Players press the strings of a mandolin against this board with up to 20 N a finger. It is glued to a neck 28 mm wide at the nut, widening 1.5° a side, and supported up to 250 mm from the nut; a 1.5 mm binding runs round its edge within that width. It must seat 29 frets, spaced for a 350.5 mm scale, whose tangs are 1.4 mm deep, 0.5 mm thick and 0.8 mm over their barbs, and seven marker dots of 5 × 1.5 mm. The strings cross the nut 5.9 mm above its underside, the frets stand 0.8 mm proud, and only the two treble pairs, right of centre, need the last frets. Sweat and dry winters are normal; 600 a year.

With 5.9 mm to the strings and 0.8 mm of fret, 5 mm of board leaves the strings just clear at the nut. Rosewood, oiled, stands up to fingers and sweat. The blank is routed to outline and its slots are sawn.

The slots are 0.6 mm wide, so the barbs bite 0.1 mm a side, and 1.8 mm deep, 0.4 mm more than the tang, so the crown seats on the wood. They run right through the edge because the binding hides their ends.

The last fret lies 285 mm out, beyond the support. I therefore narrow the end to a tongue under the treble pairs. Its weakest section is fret 24's slot, about 20 mm wide with 3.2 mm of wood left. A 20 N finger at the last fret, 22 mm further out, gives 440 / 34 = 13 MPa, which rosewood carries along the grain.

The dot pockets are 5.1 mm across for glue.

The part in FreeCAD (millimetres):

```python
"""Fingerboard."""

import FreeCAD as App
import Part
from FreeCAD import Vector
from math import cos, radians, sin

GLUE = 0.05  # glue line in the joints
SCALE = 350.5
FRETS = 29
TAPER = 1.5
NUT_W = 28
BOARD_T, BOARD_BINDING = 5, 1.5
BOARD = [252.5, (2.5, 86), (10, -41), (11, 37), (7, -82), 14, (11, 183)]
SLOT_W = 0.6
SLOT_DEPTH = 1.8
DOT_D, DOT_T, DOTS = 5, 1.5, [(3, 0), (5, 0), (7, 0), (10, 0), (12, -9.5), (12, 9.5), (15, 0)]


def steps_of(steps):
    """Each step as (length, angle, signed radius)."""
    return [(s[0] * radians(abs(s[1])), s[1], s[0] * (1 if s[1] > 0 else -1)) if isinstance(s, tuple) else (s, 0, 0) for s in steps]


def share(step, part):
    return (step[0], step[1] * part) if isinstance(step, tuple) else step * part


def ahead(pose, steps):
    """Where the steps lead from pose (x, y, heading)."""
    x, y, heading = pose
    for length, angle, radius in steps_of(steps):
        chord = 2 * radius * sin(radians(angle / 2)) if angle else length
        x, y = x + chord * cos(radians(heading + angle / 2)), y + chord * sin(radians(heading + angle / 2))
        heading += angle
    return x, y, heading


def beside(pose, right=0):
    return Vector(pose[0] + right * sin(radians(pose[2])), pose[1] - right * cos(radians(pose[2])), 0)


def outline(pose, steps, right=0):
    """The lines and arcs of the steps, offset to their right and closed with a straight line."""
    first = start = beside(pose, right)
    edges = []
    for step in steps:
        mid, end = (beside(ahead(pose, [share(step, part)]), right) for part in (0.5, 1))
        curve = Part.Arc(start, mid, end) if isinstance(step, tuple) else Part.LineSegment(start, end)
        edges.append(curve.toShape())
        pose, start = ahead(pose, [step]), end
    edges.append(Part.LineSegment(start, first).toShape())
    return Part.Wire(edges)


def fret_y(n):
    return -SCALE * (1 - 2 ** (-n / 12))


BOARD_START = (-NUT_W / 2, 0, 270 - TAPER)
BOARD_EDGE = [*BOARD, -ahead(BOARD_START, BOARD)[1] / cos(radians(TAPER))]

DOT_PLACES = [(x, (fret_y(n - 1) + fret_y(n)) / 2) for n, x in DOTS]

slots = [
    Part.makeBox(2 * NUT_W, SLOT_W, 2 * SLOT_DEPTH, Vector(-NUT_W, fret_y(n) - SLOT_W / 2, BOARD_T - SLOT_DEPTH))
    for n in range(1, FRETS + 1)
]
dots = [Part.makeCylinder(DOT_D / 2 + GLUE, DOT_T, Vector(x, y, BOARD_T - DOT_T)) for x, y in DOT_PLACES]

board = Part.Face(outline(BOARD_START, BOARD_EDGE, -BOARD_BINDING)).extrude(Vector(0, 0, BOARD_T))
board = board.cut(slots).cut(dots)

result = board
Part.show(result)
```
